- Needed: a lifting point on a spring balancer, used when fitters hang it in a handling arm or take it out.
- It sits on top of the balancer's barrel, a horizontal S355 tube of 210 mm outside diameter, and stays there for good.
- Its middle lies 39.5 mm behind the barrel's trunnion axis.
- It takes two M10 lifting eyes, ordered with a short thread of 10 mm, pointing up. They stand 76 mm apart across the barrel, evenly about its centreline.
- The balancer weighs about 97 kg. A second sling steadies its front end, but the saddle must be able to carry the whole weight.
- The barrel's wall must not be drilled.
- Yearly need: 150.

Since it stays on a steel tube, I weld it, and S355 matches the barrel. The outline is laser-cut from 25 mm plate, so the curved underside costs nothing extra. Its 105.05 mm radius sits on the barrel with almost no gap to fill.

The plate stands across the barrel, 104 mm wide, and the eyes screw into its top edge. At 25 mm thick it leaves 7.5 mm beside each M10 thread.

The top is 14 mm above the barrel's crown. At the eyes, 38 mm off centre, the barrel has curved away and 21 mm of metal is available. Threads 11 mm deep leave at least 8 mm under them, so the barrel stays whole.

Each eye carries 97 × 9.81 / 2 = 476 N, a light load for M10. The top corners are rounded to 3 mm to spare slings and hands.

The part in OpenSCAD (millimetres):

```openscad
// Lifting saddle.

$fn = 96;
eps = 0.01;

BARREL_D = 210;
SADDLE_X = -52;
SADDLE = 25;
SADDLE_W = 104;
CORNER_R = 3;

SADDLE_TOP = BARREL_D / 2 + 14;

// for lifting eyes
TAP_D = 10;
TAP_DEPTH = 11;
TAP_PITCH_D = 76;

// Across the barrel: y to the right, z up
module saddle_profile() {
    difference() {
        hull() {
            translate([-SADDLE_W / 2, 70])
                square([SADDLE_W, 1]);
            for (side = [-1, 1])
                translate([side * (SADDLE_W / 2 - CORNER_R), SADDLE_TOP - CORNER_R])
                    circle(r = CORNER_R);
        }
        circle(d = BARREL_D + 0.1, $fn = 360);
    }
}

difference() {
    translate([SADDLE_X, 0, 0])
        rotate([90, 0, 90])
            linear_extrude(height = SADDLE)
                saddle_profile();

    for (side = [-1, 1])
        translate([SADDLE_X + SADDLE / 2, side * TAP_PITCH_D / 2, SADDLE_TOP - TAP_DEPTH])
            cylinder(d = TAP_D, h = TAP_DEPTH + eps);
}
```
